We need a support that holds up the track tensioner's guide on a tracked slope mower. Take the top face of the track beam, a 50 × 50 mm steel tube, as datum. The guide is a 40 × 40 mm steel tube parallel to the beam, and its underside lies 146.2 mm above the datum. The joints never need to come apart.

The idler's axis is 168 mm above the datum and 105 mm beyond your support. At peak drive torque the track pulls it down with 2.0 kN and back along the guide with 2.4 kN. A stay holds the guide 240 mm behind you, but don't count on it for the lengthwise pull.

Wheel discs turn 35 mm to either side of the beam's centreline. Mud and daily hosing are normal. 400 a year.

The support has to carry compression and, if the stay gives no help, the whole lengthwise pull in bending. A square tube does both, and a square saw cut at each end is all the shaping it needs.

I take 40 × 40 × 3 mm S235. It matches the guide's width, and stays 5 mm inside each side of the 50 mm beam, whose rounded corners take the weld. The discs stay 15 mm away.

At the foot, 2.4 kN × 168 mm = 403 N m gives about 85 MPa. The downward pull, levered about the stay, adds 2.0 × 345 / 240 = 2.9 kN, or about 7 MPa. Both together are well below the 235 MPa yield.

The length is 146.2 mm, face to face. Welding closes both ends, so a 5 mm hole at mid-length in one wall lets the hot air out. Left open, it would also let hose water in, and the 73 mm of post below it cannot drain and would rust from inside. I therefore have the hole closed with a spot of weld once the post has cooled, before painting. The program draws the post as it goes to the welder, with the hole open.

CAD program (OpenSCAD, mm):

```openscad
// Guide post. The origin is at mid-length, 73.1 mm above the beam's top face; z points up, and x along the guide toward the idler.

$fn = 96;

TUBE = 40;
BEAM = 50;
WALL = 3;
TUBE_R = 5;
VENT = 5;
CARCASS = 14;
LUG_H = 18;
WHEEL_D = 130;
WHEEL_Z = LUG_H + CARCASS + WHEEL_D / 2;
IDLER_Z = 290;
BEAM_TOP = WHEEL_Z + BEAM / 2;
SLIDE = 30;
SLIDE_PLAY = (TUBE - 2 * WALL - SLIDE) / 2;
GUIDE_Z = IDLER_Z - SLIDE_PLAY + 0.2;

module rounded_square(size, r) {
    offset(r = r)
        square(size - 2 * r, center = true);
}

// Square tube along z, centred on the origin.
module tube(size, length, r = TUBE_R) {
    linear_extrude(height = length, center = true)
        difference() {
            rounded_square(size, r);
            rounded_square(size - 2 * WALL, r - WALL);
        }
}

GUIDE_POST_L = GUIDE_Z - TUBE / 2 - BEAM_TOP;

difference() {
    tube(TUBE, GUIDE_POST_L);
    // lets hot air out; closed with a spot of weld after cooling, before painting
    rotate([90, 0, 90])
        cylinder(d = VENT, h = TUBE);
}
```
